A model submarine carries a long, raised deck on its round hull. This part is that deck. It floods, carries the sail, and comes off for service. x runs forward from the stern, z up from the hull's axis; mm.

Requirements:
- Sit on a hull of radius 53 from x 320 forward; aft of that the radius is 53 - 43.8((320 - x)/286)².
- Let the bow, which starts at x 776, slide out forward while the deck stays on.
- Stay between x 230 and 820, and within 46 wide.
- Fasten to two bosses with M3 threads at x 521 and 743, tops at z 57.5; a 3.2 hole in the hull at x 375 is free for locating.
- Locate a hollow sail, wall 2, vented through its top, standing at z 59.5: foil-shaped foot, nose x 728, trailing edge x 578, 27 thick; it tapers straight to nose x 726, trailing edge x 608, 23 thick at z 122.
- Show two round hatches and one long cover.
- Trap no air, also under the sail.

The sail's foot at z 59.5 and the boss tops at 57.5 leave exactly 2 mm for the deck, so the screws clamp it flat. That suits an injection moulding in ABS, which can be cemented to the sail and painted.

The sides lean in by 14°, which gives the deck its look and frees it from the tool. The underside follows the hull with 0.03 to spare. Ahead of x 776 it stays straight at that radius instead of following the bow's curve, so the bow can slide out.

A tapered peg enters the hole at x 375, and two screws do the rest. A rim 2 high stands 0.15 inside the sail's wall and places it for cementing. The mould's gate is on a small pad inside that rim, where the sail hides the scar.

Air leaves by 2 mm holes near both ends and an 8 mm hole under the sail. Hatches and cover are grooves 1 wide and 0.4 deep.

The model, in FreeCAD:

```python
"""Casing."""

import math
import FreeCAD as App
import Part
from FreeCAD import Vector

HULL_R = 53
TAIL_TIP, TIP_R = 34, 9.2
TAIL_FULL = 320  # the parallel body starts at this station
DRAFT = 1
M3_CLEAR = 3.4
CASING_AFT, CASING_FORE = 236, 809
CASING_W, CASING_LEAN = 42, 14  # width on the hull, and the lean of its sides
CASING_FLAT = (350, 750)  # the deck is level between these stations
DECK_Z, DECK_AFT_Z, DECK_FORE_Z = 59.5, 52.5, 55.5
DECK_T = 2
CASING_SCREWS = (521, 743)
CASING_PEG, PEG_D = 375, 3
HATCHES, HATCH_D = (352, 558), 13  # escape hatches
PANEL_X, PANEL_L, PANEL_W = 455, 105, 22  # the long hatch cover in the deck
DECK_VENTS = (272, 785)
SCRIBE_W, SCRIBE_DEPTH = 1, 0.4
SAIL_FOOT = (728, 578, 27)  # nose, trailing edge, thickness
SAIL_HEAD = (726, 608, 23)
SAIL_TOP = 122
SAIL_WALL, SAIL_RIM_H = 2, 2
SAIL_VENT, SAIL_GATE = 680, 640  # hole and gate pad in the deck under the sail
EDGE_T, SAIL_EDGE_T = 1, 1.9  # trailing edges end in a land


def slope(angle):
    return math.tan(math.radians(angle))


def bezier(*points):
    curve = Part.BezierCurve()
    curve.setPoles(list(points))
    return curve.toShape()


def line(start, end):
    return Part.LineSegment(start, end).toShape()


def round_end(z, *points):
    """A smooth curve around a nose on the X axis, from the poles of its first half."""
    poles = [Vector(x, y, z) for x, y in points]
    poles += [Vector(x, -y, z) for x, y in reversed(points)]
    curve = Part.BSplineCurve()
    curve.buildFromPolesMultsKnots(poles, (4, 2, 4), (0, 1, 2), False, 3)
    return curve.toShape()


def foil(z, lead, trail, thick, edge):
    """A symmetric section with a round nose, thickest at three tenths of its chord."""
    skin = round_end(z, (trail, edge / 2), (lead - 0.45 * (lead - trail), 0.71 * thick - edge / 6), (lead, 0.62 * thick))
    land = line(Vector(trail, -edge / 2, z), Vector(trail, edge / 2, z))
    return Part.Face(Part.Wire([skin, land]))


def casing_body(inset=0.0):
    """The casing as a solid, so far inside its skin: a pointed stern, a round nose, and a deck that falls toward both ends."""
    foot = math.sqrt(HULL_R ** 2 - (CASING_W / 2) ** 2)
    top = DECK_Z - inset
    x1, x2 = CASING_FLAT[0] + 20, CASING_FLAT[1] - 40
    outlines = []
    for z in (foot - 6, DECK_Z + 1):
        lean = (z - foot) * slope(CASING_LEAN) + inset
        half, aft, fore = CASING_W / 2 - lean, CASING_AFT + 3 * lean - 2, CASING_FORE - 1.5 * lean + 1
        outlines.append(Part.Wire([
            round_end(z, (x1, half), (CASING_FLAT[0] - 70, half), (aft, 0.25 * half)),
            line(Vector(x1, -half, z), Vector(x2, -half, z)),
            round_end(z, (x2, -half), (CASING_FLAT[1] + 15, -half), (fore, -0.6 * half)),
            line(Vector(x2, half, z), Vector(x1, half, z)),
        ]))
    body = Part.makeLoft(outlines, True, True)

    aft = Vector(CASING_AFT - 10, 0, DECK_AFT_Z - inset - 1)
    fore = Vector(CASING_FORE + 10, 0, DECK_FORE_Z - inset - 1)
    flat_aft, flat_fore = Vector(CASING_FLAT[0], 0, top), Vector(CASING_FLAT[1], 0, top)
    base_aft, base_fore = Vector(aft.x, 0, 0), Vector(fore.x, 0, 0)
    side = Part.Face(Part.Wire([
        bezier(aft, Vector((aft.x + CASING_FLAT[0]) / 2, 0, top), flat_aft),
        line(flat_aft, flat_fore),
        bezier(flat_fore, Vector((fore.x + CASING_FLAT[1]) / 2, 0, top), fore),
        line(fore, base_fore),
        line(base_fore, base_aft),
        line(base_aft, aft),
    ]))
    port = side.extrude(Vector(0, CASING_W, 0))
    starboard = side.extrude(Vector(0, -CASING_W, 0))
    return body.common(port.fuse(starboard).removeSplitter())


def casing_seat(inset, past):
    """The casing sits on the hull; forward it stays parallel, so that the bow slides out from under its nose."""
    r = HULL_R - inset
    end = CASING_FORE + past
    tip, full = Vector(TAIL_TIP, TIP_R - inset, 0), Vector(TAIL_FULL, r, 0)
    profile = Part.Face(Part.Wire([
        bezier(tip, Vector((TAIL_TIP + TAIL_FULL) / 2, r, 0), full),
        line(full, Vector(end, r, 0)),
        line(Vector(end, r, 0), Vector(end, 0, 0)),
        line(Vector(end, 0, 0), Vector(TAIL_TIP, 0, 0)),
        line(Vector(TAIL_TIP, 0, 0), tip),
    ]))
    return profile.revolve(Vector(0, 0, 0), Vector(1, 0, 0), 180)


def sail_section(z, inset=0.0):
    """The sail's outline at a height, so far inside its skin."""
    lead, trail, thick = (a + (b - a) * (z - DECK_Z) / (SAIL_TOP - DECK_Z) for a, b in zip(SAIL_FOOT, SAIL_HEAD))
    return foil(z, lead - inset, trail + 4 * max(inset, 0), thick - 2 * inset, EDGE_T if inset > 0 else SAIL_EDGE_T)


def sail_rim(z, past):
    """A low wall that fits inside the sail at its foot or head; it reaches 'past' into the piece that carries it."""
    way = 1 if z == DECK_Z else -1
    narrowest = max(z, z + way * SAIL_RIM_H)
    outer = sail_section(narrowest, SAIL_WALL + 0.15).translated(Vector(0, 0, z - way * past - narrowest))
    inner = sail_section(narrowest, SAIL_WALL + 1.55).translated(Vector(0, 0, -2 * SAIL_RIM_H))
    rim = outer.extrude(Vector(0, 0, way * (SAIL_RIM_H + past)))
    return rim.cut(inner.extrude(Vector(0, 0, 4 * SAIL_RIM_H)))


def panel(length, width, radius):
    """A plate with round corners, as deep as the scribed lines and as far above the deck."""
    corner = Vector(PANEL_X - length / 2, -width / 2, DECK_Z - SCRIBE_DEPTH)
    plate = Part.makeBox(length, width, 2 * SCRIBE_DEPTH, corner)
    return plate.makeFillet(radius, [e for e in plate.Edges if e.BoundBox.ZLength > SCRIBE_DEPTH])


def make_casing():
    casing = casing_body().cut(casing_body(DECK_T)).cut(casing_seat(-0.03, 30))

    peg_r, peg_h = (PEG_D + 0.1) / 2, DECK_Z - HULL_R + 1
    peg = Part.makeCone(peg_r, peg_r - peg_h * slope(DRAFT), peg_h, Vector(CASING_PEG, 0, DECK_Z - 1), Vector(0, 0, -1))
    gate = Part.makeCylinder(3, SAIL_RIM_H, Vector(SAIL_GATE, 0, DECK_Z))
    for piece in (peg, sail_rim(DECK_Z, 1), gate):
        casing = casing.fuse(piece).removeSplitter()

    cuts = []
    for x in HATCHES:
        base = Vector(x, 0, DECK_Z - SCRIBE_DEPTH)
        disc = Part.makeCylinder(HATCH_D / 2, 2 * SCRIBE_DEPTH, base)
        cuts.append(disc.cut(Part.makeCylinder(HATCH_D / 2 - SCRIBE_W, 2 * SCRIBE_DEPTH, base)))
    cuts.append(panel(PANEL_L, PANEL_W, 4).cut(panel(PANEL_L - 2 * SCRIBE_W, PANEL_W - 2 * SCRIBE_W, 4 - SCRIBE_W)))

    holes = [(x, M3_CLEAR / 2) for x in CASING_SCREWS] + [(x, 1) for x in DECK_VENTS] + [(SAIL_VENT, 4)]
    for x, radius in holes:
        cuts.append(Part.makeCylinder(radius, 10, Vector(x, 0, DECK_Z + 1 - 10)))
    for tool in cuts:
        casing = casing.cut(tool)
    return casing.removeSplitter()


result = make_casing()
Part.show(result)
```
